Enclose the air controls of a hanging lift arm. Datum is the centre of the back's outer face: x toward the door's hinge, y down, z out to the door. A 280 × 270 mm valve panel stands on four M5 standoffs, 246 mm apart both ways. Valves and tubes reach z = 138. The door's rim is 300 mm square inside and slips over the outside. Its latch pin, 4 mm thick, enters the side away from the hinge at y = 0, z = 134. Through the floor go two 16 mm hoses at x 117, z 69 and x −107, z 42, a 22 mm bunch of tubes at x 1, z 76, and a 6 mm drain tube at x −61, z 95. Exhaust air must get out at the top. Indoors; 60 a year.

An open box with a few kilograms of valves needs no more than 2 mm sheet. DC01 folds and welds well, and one laser-cut blank gives the back, all four sides and every hole. That needs no tooling, which suits 60 a year.

Outside it measures 295 mm square, so the door's rim clears it by 2.5 mm all round. The 291 mm inside takes the 280 mm panel. A depth of 146 mm leaves 8 mm in front of the tubes.

The sides meet at the corners with a 0.3 mm gap, which is then welded shut. Bends have a 2 mm inside radius.

Hoses and tubes pass through 26 mm holes and the drain tube through one of 13 mm, all large enough for rubber grommets against the sheet's edge. A 13 mm hole in the top lets exhaust air out. The latch hole is 4.5 mm, and the standoffs press into 7.1 mm holes.

CAD program (CadQuery, mm):

```python
"""Box body."""

import cadquery as cq

BOX = 295
BOX_DEPTH = 146
SHEET = 2
SHEET_R = 2
CORNER_GAP = 0.3
LATCH_BELOW = 14
LATCH_HOLE = 4.5
BOX_HOLE, SMALL_HOLE = 26, 13
BOX_INLETS = [(117, 69), (1, 76), (-107, 42)]  # supply hose, tube bundle, lift hose
DRIP_AT, VENT_AT = (-61, 95), (0, 60)  # the filter's drain tube, in the floor of the hanging box; exhaust air
PANEL_PITCH = 246
STANDOFF_D = 7.1
LID_Z = BOX_DEPTH + SHEET


def folded(plane, size, depth, width):
    """A U-shaped strip of sheet with two rounded bends."""
    bend = SHEET + SHEET_R
    return (
        cq.Workplane(plane)
        .moveTo(-size / 2, depth)
        .vLineTo(bend)
        .tangentArcPoint((bend, -bend))
        .hLineTo(size / 2 - bend)
        .tangentArcPoint((bend, bend))
        .vLineTo(depth)
        .hLine(-SHEET)
        .vLineTo(bend)
        .tangentArcPoint((-SHEET_R, -SHEET_R))
        .hLineTo(-size / 2 + bend)
        .tangentArcPoint((-SHEET_R, SHEET_R))
        .vLineTo(depth)
        .close()
        .extrude(width / 2, both=True)
    )


def tray(size, depth):
    """A square pan, folded from one blank, with open corners for welding."""
    flat, wall = size - 2 * (SHEET + SHEET_R), size - 2 * (SHEET + CORNER_GAP)
    wall_z = SHEET + SHEET_R + 1
    walls = (
        cq.Workplane("XY", origin=(0, 0, wall_z))
        .polarArray((size - SHEET) / 2, 0, 360, 4)
        .rect(SHEET, wall)
        .extrude(depth - wall_z)
    )
    return folded("XZ", size, depth, flat).union(folded("YZ", size, depth, flat)).union(walls)


standoff_holes = (
    cq.Workplane("XY")
    .rarray(PANEL_PITCH, PANEL_PITCH, 2, 2)
    .circle(STANDOFF_D / 2)
    .extrude(SHEET)
)
inlets = cq.Workplane("XZ").pushPoints(BOX_INLETS).circle(BOX_HOLE / 2).extrude(-BOX)
drip = cq.Workplane("XZ").pushPoints([DRIP_AT]).circle(SMALL_HOLE / 2).extrude(-BOX)
vent = cq.Workplane("XZ").pushPoints([VENT_AT]).circle(SMALL_HOLE / 2).extrude(BOX)  # exhaust air leaves here
latch = cq.Workplane("YZ").center(0, LID_Z - LATCH_BELOW).circle(LATCH_HOLE / 2).extrude(-BOX)

result = (
    tray(BOX, BOX_DEPTH)
    .cut(standoff_holes)
    .cut(inlets)
    .cut(drip)
    .cut(vent)
    .cut(latch)
)
```
